An indoor robot looks for open stairs with small distance sensors. This part holds one of them inside the robot's hollow neck.

- Datum: the level plastic floor of the neck, 293 mm above the ground, midway between two M4 screws 48 apart. Forward is square to the line of the screws.
- The sensor weighs 8 g. Its foot is 33 x 18, with two M3 screws 24 apart on a level line.
- The middle of the sensor's foot sits 43 above the datum and 2 behind it. The sensor looks forward and 25 degrees down, through a 16 mm port in the neck's wall.
- One degree of error moves the spot on the ground by more than 30 mm, so the aim must hold while the robot shakes.
- The sensor must be replaceable from inside.
- 1,200 a year.

The load is nothing; the angle is everything. A bent sheet gives it directly: a foot on the neck's floor, an upright web, and a tab that leans forward 25 degrees from the web. I laser cut it from 1.5 mm aluminium, so that holes and outline come from one cut and only two bends affect the aim.

The foot is 62 wide, which leaves 7 mm outside each screw's centre. That full width runs 14 mm up the web. Above it the part narrows to 36, enough for the sensor's 33 mm foot. The tab is 26 long, and the sensor sits 15 up from the knee.

In this sheet an M3 thread would have only three turns, so the two sensor holes are 4.2 mm and take self-clinching nuts. Nobody then has to hold a nut inside the neck. But the sensor screws' heads face the neck's wall, and the nearer one has only 17 mm in front of it, too little for a driver. The cabinet's floor also covers the neck, 81 mm above the M4 screws' heads. To change a sensor, lift the cabinet off, undo the two M4 screws from above, lift the bracket out with the sensor on it, and then undo the two M3 screws.

The part in build123d (millimetres):

```python
"""Cliff bracket. Its foot lies under two of the neck's screws; its leaning tab aims a cliff sensor.

x looks forward, and z counts from the ground: the datum on the neck's floor is at (0, 0, 293.1).
"""

from build123d import *

LINER = 1.52
BRACKET = 2.28
PLATE = 3.04
BEND_RADIUS = {LINER: 1.6, BRACKET: 2.5, PLATE: 4}
SKIN = 3
CLEAR = {3: 3.4, 4: 4.5, 5: 5.5, 6: 6.6, 8: 9}
CLINCH = {3: (4.2, 6.3, 1.5), 4: (5.4, 7.9, 2), 5: (6.4, 8.7, 2), 6: (8.7, 11, 4)}  # self-clinching nuts: hole, body, height
LID_TOP = 290
NECK_BOTTOM = LID_TOP + 0.1
FOOT_T = 3
CLIFF_KNEE_Z = 323
CLIFF_TILT = 25
CLIFF_WEB, CLIFF_FOOT, CLIFF_W, CLIFF_SCREW_Y = 10, 18, 62, 24
CLIFF_LIP = 14
CLIFF_TAB_L = 26
CLIFF_TAB_W = 36
CLIFF_SEAT = 15
PAN_Z = 378
UP = (0, 0, 1)
AFT = (1, 0, 0)
BOTH = (-1, 1)


def facing(point, way):
    """A place at point whose z looks along way and whose x lies level."""
    level = Vector(UP).cross(Vector(way))
    return Plane(point, level if level.length > 0.01 else AFT, way).location


def holes(places, d, reach=8):
    with Locations(*places):
        Cylinder(d / 2, 2 * reach, mode=Mode.SUBTRACT)


def block(x0, x1, y0, y1, z0, z1, mode=Mode.ADD):
    with Locations(((x0 + x1) / 2, (y0 + y1) / 2, (z0 + z1) / 2)):
        Box(abs(x1 - x0), abs(y1 - y0), abs(z1 - z0), mode=mode)


def outline(corners):
    """A sketch through corners (x, y) or (x, y, radius)."""
    with BuildSketch() as sketch:
        Polygon(*(corner[:2] for corner in corners), align=None)
        for x, y, radius in (corner for corner in corners if len(corner) == 3):
            fillet(sketch.vertices().sort_by_distance((x, y, 0))[0], radius)
    return sketch.sketch


def bent_section(points, t, r=None):
    """The section of a bent sheet: one face runs through points, and the sheet lies to their left."""
    r, points = r or BEND_RADIUS[t], [Vector(point) for point in points]
    ways = [(b - a).normalized() for a, b in zip(points, points[1:])]
    lefts = [Vector(-way.Y, way.X) for way in ways]
    start, end = points[0] + lefts[0] * t, points[-1] + lefts[-1] * t
    near, far = [(points[0].X, points[0].Y)], [(start.X, start.Y)]
    for point, a, b in zip(points[1:], lefts, lefts[1:]):
        mitre, turns_left = point + (a + b) * (t / (1 + a.dot(b))), a.cross(b).Z > 0
        near.append((point.X, point.Y, r + t if turns_left else r))
        far.append((mitre.X, mitre.Y, r if turns_left else r + t))
    return outline([*near, (points[-1].X, points[-1].Y), (end.X, end.Y), *far[::-1]])


CLIFF_FOOT_HOLES = [Pos(0, side * CLIFF_SCREW_Y) for side in BOTH]
CLIFF_KNEE = Pos(-CLIFF_WEB, 0, CLIFF_KNEE_Z) * Rot(0, CLIFF_TILT, 0)  # x looks at the floor ahead, z runs up the bracket's tab
CLIFF_SEATING = CLIFF_KNEE * facing((LINER, 0, CLIFF_SEAT), AFT)
CLIFF_HOLES = [Pos(side * 12, 0, FOOT_T) for side in BOTH]
NECK_TOP = PAN_Z - 1

foot, tip = NECK_BOTTOM + SKIN, (CLIFF_KNEE * Pos(0, 0, CLIFF_TAB_L)).position
with BuildPart() as bracket:
    extrude(Plane.XZ * bent_section([(tip.X, tip.Z), (-CLIFF_WEB, CLIFF_KNEE_Z), (-CLIFF_WEB, foot), (CLIFF_FOOT - CLIFF_WEB, foot)], LINER), CLIFF_W / 2, both=True)
    fillet(bracket.edges().filter_by(Axis.Z).group_by(Axis.X)[-1], 6)
    for side in BOTH:
        block(-CLIFF_WEB, CLIFF_FOOT, side * CLIFF_TAB_W / 2, side * CLIFF_W, foot + CLIFF_LIP, NECK_TOP, Mode.SUBTRACT)
    holes([hole * Pos(0, 0, foot) for hole in CLIFF_FOOT_HOLES], CLEAR[4])
    holes([CLIFF_SEATING * hole for hole in CLIFF_HOLES], CLINCH[3][0])

result = bracket.part
```
